Datum: table face z = 0, on the swivel axis.

- Carries a milling vise on the machine table, lets it turn full circle and shows the angle to 1°.
- The vise's flat underside, 164 mm across, turns at z = 30; its ends sweep further out at that height. Its index mark is at radius 82.3.
- A pivot shank, 16.03 mm × 20, is pressed in at the centre.
- Two M10 T-bolts hang from the vise at radius 71: heads 18 mm square, 7 high, 25 over corners; shanks 40 long. Their nuts end 29.9 above the vise's underside. Pull 5 kN each.
- Table: 250 mm deep, one 16 mm T-slot in the middle. M12 bolts stand up to 28 high, with 24 mm washers and 18 mm nuts, tightened by an open spanner (head 38.6 × 8) under the vise. Two 16 × 23 mm keys, M6 screws.
- Flood coolant.
- 3,000 a year.

The loads are bolt pulls, so grey iron does, sand cast, then milled and turned. The ring slot has an 8 mm lip over a 9 mm high space, so the 7 mm heads hang free when slack. They enter through a 26 mm hole from below, which leaves the lips whole all round.

The table bolts are 200 mm apart, outside the ring. Their seats are sunk to z = 8, which keeps nuts and bolt ends under the turning vise. A 46 mm wide relief at each ear lets the spanner in. It thins the slot's outer wall to 4 mm, the weakest place.

The keyway stops 84 mm from the centre, so the ears are solid under the washers. The band slopes 35° from upright to face the user, with 360 engraved ticks in three lengths, but no figures. The spanner reliefs leave only 4.4 mm of the band's slope at the middle of each ear, so the ticks are 4 mm long at the tens, 3 mm at the fives and 2 mm at the single degrees, which fit all round. With lengths of 7.5, 6 and 4.5 mm, the longer ticks at 70, 75 and 80°, and at 250, 255 and 260°, would be cut to 4.4 to 5.2 mm and hardly differ from the single degrees. A gutter along each side catches coolant; it has no outlet and spills over its rim when full. The well inside the ring saves iron and drains through an 8 mm hole.

The model, in FreeCAD:

```python
"""Swivel base."""

from math import acos, asin, cos, pi, radians, sin, tan
import FreeCAD as App
import Part
from FreeCAD import Vector

STOCK = 3  # on the machined faces of the castings
DRAFT = 1.5
BASE_H, BASE_END_R, BASE_SIDE_R, BASE_FLANK, BASE_PARTING = 30, 122, 106, 32, 7.5
BASE_RIM_H, BASE_RIM_W, GUTTER_Z, EAR_H, RING_R = 13, 6, 8.5, 16, 92.3
BAND_TOP_R, BAND_FOOT_Z, BAND_LAND, BAND_SLOPE = 82.5, 18.5, 1.5, 35
BAND_FOOT_R = BAND_TOP_R + (BASE_H - BAND_FOOT_Z) * tan(radians(BAND_SLOPE))
TICK_DEPTH, TICK_HALF_ANGLE = 0.15, 60
TICKS = [4, 2, 2, 2, 2, 3, 2, 2, 2, 2]  # lengths through ten degrees; the spanner reliefs leave 4.4 of the slope
INDEX_ANGLE = -74  # of the index on the body, and of the scale's zero on the base
WELL_R, HUB_R, WELL_Z, WELL_DRAIN_X, WELL_DRAIN_D = 56, 18, 9, 37, 8  # the well drains into the keyway
SWIVEL_R, RING_NECK, RING_SLOT, RING_SLOT_H, RING_LIP = 71, 12, 20, 9, 8  # T-slot for M10 bolts with 18 x 7 square heads
RING_GROOVE = 0.3  # the neck runs this much below the slot's floor
FOOT_RELIEF_R, FOOT_RELIEF_H, FOOT_RIB = (62, 88), 7, 30  # lightening under the ring
ENTRY_ANGLE, ENTRY_D = 35, 26  # the bolts enter through the slot's floor, so its lips and walls are whole all round
ENTRY_H = BASE_H - RING_LIP - RING_SLOT_H + 0.5
MOUNT_X, MOUNT_SLOT, MOUNT_SEAT, MOUNT_SEAT_Z = 100, 14, 26, 8  # for M12 T-bolts, 200 apart; the seats are sunk so that the nuts stay under the body
MOUNT_SLOT_X = MOUNT_X - 3  # the slots run on past the bolts, so the washers bear beside the table's slot and hardly over it
SPANNER_X, SPANNER_W, SPANNER_R, SPANNER_Z = 85, 46, 13, 10  # room for an 18 mm open spanner down to the foot of each table nut; it lowers the ears' ends
KEYWAY_W, KEYWAY_H = 16, 4  # for keys in a 16 mm table slot
PIVOT_SHANK = 16
KEY_SEAT_L = 26
KEY_SEAT_R = 3.5
KEYWAY_L = 2 * SWIVEL_R + KEY_SEAT_L  # the base's keyway ends at its keys, so the ears are solid under the washers

CENTRE, UP = Vector(0, 0, 0), Vector(0, 0, 1)


def lozenge(z, side_r, end_r, corner_r=4):
    """Round sides and ends about the centre, joined by straight flanks with rounded corners."""
    flank = radians(90 - BASE_FLANK)  # direction of the flank's normal
    turn = flank - acos((side_r - corner_r) / (end_r - corner_r))  # direction of the corner's centre
    cx, cy = (end_r - corner_r) * cos(turn), (end_r - corner_r) * sin(turn)
    middle = (turn + flank) / 2
    x1, y1 = end_r * cos(turn), end_r * sin(turn)
    xm, ym = cx + corner_r * cos(middle), cy + corner_r * sin(middle)
    x2, y2 = cx + corner_r * cos(flank), cy + corner_r * sin(flank)
    x3, y3 = side_r * cos(flank), side_r * sin(flank)
    outline = []
    for s in (1, -1):
        outline += [
            Part.Arc(Vector(s * x1, -s * y1, z), Vector(s * end_r, 0, z), Vector(s * x1, s * y1, z)),
            Part.Arc(Vector(s * x1, s * y1, z), Vector(s * xm, s * ym, z), Vector(s * x2, s * y2, z)),
            Part.LineSegment(Vector(s * x2, s * y2, z), Vector(s * x3, s * y3, z)),
            Part.Arc(Vector(s * x3, s * y3, z), Vector(0, s * side_r, z), Vector(-s * x3, s * y3, z)),
            Part.LineSegment(Vector(-s * x3, s * y3, z), Vector(-s * x2, s * y2, z)),
            Part.Arc(Vector(-s * x2, s * y2, z), Vector(-s * xm, s * ym, z), Vector(-s * x1, s * y1, z)),
        ]
    return Part.Wire([curve.toShape() for curve in outline])


def drafted_lozenge(side_r, end_r, start, end, taper):
    """A lozenge that narrows from one height to another, up or down."""
    inset = abs(end - start) * tan(radians(taper))
    wide = lozenge(start, side_r, end_r)
    narrow = lozenge(end, side_r - inset, end_r - inset, 4 - inset)
    return Part.makeLoft([wide, narrow], True, True)


def relief_outline(z, inset, corner_r=6):
    """Half a ring beside the foot's rib, with rounded corners."""
    inner_r, outer_r = FOOT_RELIEF_R[0] + inset, FOOT_RELIEF_R[1] - inset
    rib, r = FOOT_RIB / 2 + inset, corner_r - inset

    def corner(centre_r, away):
        """The corner's ends and middle, from the rib to the round side."""
        turn = asin((rib + r) / centre_r)
        cx, cy = centre_r * cos(turn), centre_r * sin(turn)
        side = turn - away
        angles = (-pi / 2, (side - pi / 2) / 2, side)
        return [Vector(cx + r * cos(a), cy + r * sin(a), z) for a in angles]

    def across(p):
        return Vector(-p.x, p.y, p.z)

    i1, im, i2 = corner(inner_r + r, pi)
    o1, om, o2 = corner(outer_r - r, 0)
    outline = [
        Part.Arc(o2, Vector(0, outer_r, z), across(o2)),
        Part.Arc(across(o2), across(om), across(o1)),
        Part.LineSegment(across(o1), across(i1)),
        Part.Arc(across(i1), across(im), across(i2)),
        Part.Arc(across(i2), Vector(0, inner_r, z), i2),
        Part.Arc(i2, im, i1),
        Part.LineSegment(i1, o1),
        Part.Arc(o1, om, o2),
    ]
    return Part.Wire([curve.toShape() for curve in outline])


def revolved(points):
    """A profile of radii and heights, turned about the centre."""
    outline = [Vector(r, 0, z) for r, z in points]
    return Part.Face(Part.makePolygon(outline + outline[:1])).revolve(CENTRE, UP, 360)


def pair(shape):
    """A shape and its twin on the other side of the centre."""
    return [shape, shape.rotated(CENTRE, UP, 180)]


def rounded_box(length, width, height, corner_r, corner):
    """A box with rounded upright edges."""
    box = Part.makeBox(length, width, height, corner)
    return box.makeFillet(corner_r, [edge for edge in box.Edges if edge.BoundBox.ZLength > height / 2])


def at_height(shape, z):
    """The level edges of a shape at a height."""
    return [
        edge for edge in shape.Edges
        if abs(edge.BoundBox.ZMin - z) + abs(edge.BoundBox.ZMax - z) < 0.01
    ]


def base_casting():
    upper = drafted_lozenge(BASE_SIDE_R, BASE_END_R, BASE_PARTING, BASE_RIM_H, DRAFT)
    lower = drafted_lozenge(BASE_SIDE_R, BASE_END_R, BASE_PARTING, -STOCK, DRAFT)
    base = upper.fuse(lower).removeSplitter()
    base = base.makeFillet(2, at_height(base, BASE_RIM_H))
    # coolant gutter
    base = base.cut(drafted_lozenge(BASE_SIDE_R - BASE_RIM_W, BASE_END_R - BASE_RIM_W, BASE_RIM_H, GUTTER_Z, 25))
    # ears
    ears = drafted_lozenge(RING_R + 0.8, BASE_END_R - 0.6, GUTTER_Z - 1, EAR_H, 2 * DRAFT)
    base = base.fuse(ears).removeSplitter()
    base = base.makeFillet(2, at_height(base, GUTTER_Z))
    # ring and hub round the well
    top = BASE_H + STOCK
    ring = revolved(
        [(0, EAR_H), (RING_R - 0.1, EAR_H), (RING_R - 0.4, BAND_FOOT_Z + STOCK), (BAND_TOP_R + 1, top), (0, top)]
    )
    well = revolved([(HUB_R + 1, WELL_Z), (WELL_R - 1, WELL_Z), (WELL_R, top), (HUB_R, top)])
    well = well.makeFillet(4, at_height(well, WELL_Z))
    base = base.fuse(ring).removeSplitter().cut(well)
    inset = (STOCK + FOOT_RELIEF_H) * tan(radians(5))
    relief = Part.makeLoft([relief_outline(-STOCK, 0), relief_outline(FOOT_RELIEF_H, inset)], True, True)
    base = base.cut(pair(relief)).removeSplitter()
    return base.makeFillet(3, at_height(base, FOOT_RELIEF_H))


def ticks():
    """The degree marks of the band: vees down its slope."""
    slope = radians(BAND_SLOPE)
    down = Vector(sin(slope), 0, -cos(slope))
    inward = Vector(-cos(slope), 0, -sin(slope))
    across = Vector(0, -1, 0)
    start = Vector(BAND_TOP_R, 0, BASE_H) - down
    half = 2 * TICK_DEPTH * tan(radians(TICK_HALF_ANGLE))
    vee = [(0, TICK_DEPTH), (-half, -TICK_DEPTH), (half, -TICK_DEPTH)]
    outline = [start + across * x + inward * y for x, y in vee]
    face = Part.Face(Part.makePolygon(outline + outline[:1]))
    marks = [face.extrude(down * (1 + length)) for length in TICKS]
    return [marks[degree % 10].rotated(CENTRE, UP, INDEX_ANGLE + degree) for degree in range(360)]


# the foot is machined to z = 0
foot_stock = Part.makeBox(
    3 * BASE_END_R, 3 * BASE_END_R, 2 * STOCK, Vector(-1.5 * BASE_END_R, -1.5 * BASE_END_R, -2 * STOCK)
)
base = base_casting().cut(foot_stock)

# turned top and band
land = BAND_FOOT_Z - BAND_LAND
turned = revolved([
    (0, BASE_H), (BAND_TOP_R, BASE_H), (BAND_FOOT_R, BAND_FOOT_Z), (BAND_FOOT_R, land),
    (RING_R + 5, land), (RING_R + 5, 2 * BASE_H), (0, 2 * BASE_H),
])
base = base.cut(turned)
base = base.cut(Part.makeCylinder(PIVOT_SHANK / 2, BASE_H))

# ring slot
slot_top = BASE_H - RING_LIP
for width, bottom, top in (
    (RING_SLOT, slot_top - RING_SLOT_H, slot_top),
    (RING_NECK, slot_top - RING_SLOT_H - RING_GROOVE, BASE_H + 1),
):
    inner, outer = SWIVEL_R - width / 2, SWIVEL_R + width / 2
    base = base.cut(revolved([(inner, bottom), (outer, bottom), (outer, top), (inner, top)]))
entry = Part.makeCylinder(
    ENTRY_D / 2,
    ENTRY_H,
    Vector(SWIVEL_R * cos(radians(ENTRY_ANGLE)), SWIVEL_R * sin(radians(ENTRY_ANGLE)), 0),
)
base = base.cut(entry)

for x, width, floor in ((MOUNT_SLOT_X, MOUNT_SLOT, 0), (MOUNT_X, MOUNT_SEAT, MOUNT_SEAT_Z)):
    mount = Part.makeCylinder(width / 2, BASE_H, Vector(x, 0, floor))
    mount = mount.fuse(Part.makeBox(40, width, BASE_H, Vector(x, -width / 2, floor))).removeSplitter()
    base = base.cut(pair(mount))

# room for the spanner
spanner = rounded_box(BASE_END_R, SPANNER_W, BASE_H, SPANNER_R, Vector(SPANNER_X, -SPANNER_W / 2, SPANNER_Z))
base = base.cut(pair(spanner))

keyway = rounded_box(KEYWAY_L, KEYWAY_W, KEYWAY_H, KEY_SEAT_R, Vector(-KEYWAY_L / 2, -KEYWAY_W / 2, 0))
base = base.cut(keyway)
base = base.cut(Part.makeCylinder(WELL_DRAIN_D / 2, BASE_H, Vector(WELL_DRAIN_X, 0, 0)))
# M6 for the table keys
base = base.cut(pair(Part.makeCylinder(3, BASE_H - RING_LIP, Vector(SWIVEL_R, 0, 0))))
base = base.removeSplitter().cut(ticks())

result = base
Part.show(result)
```
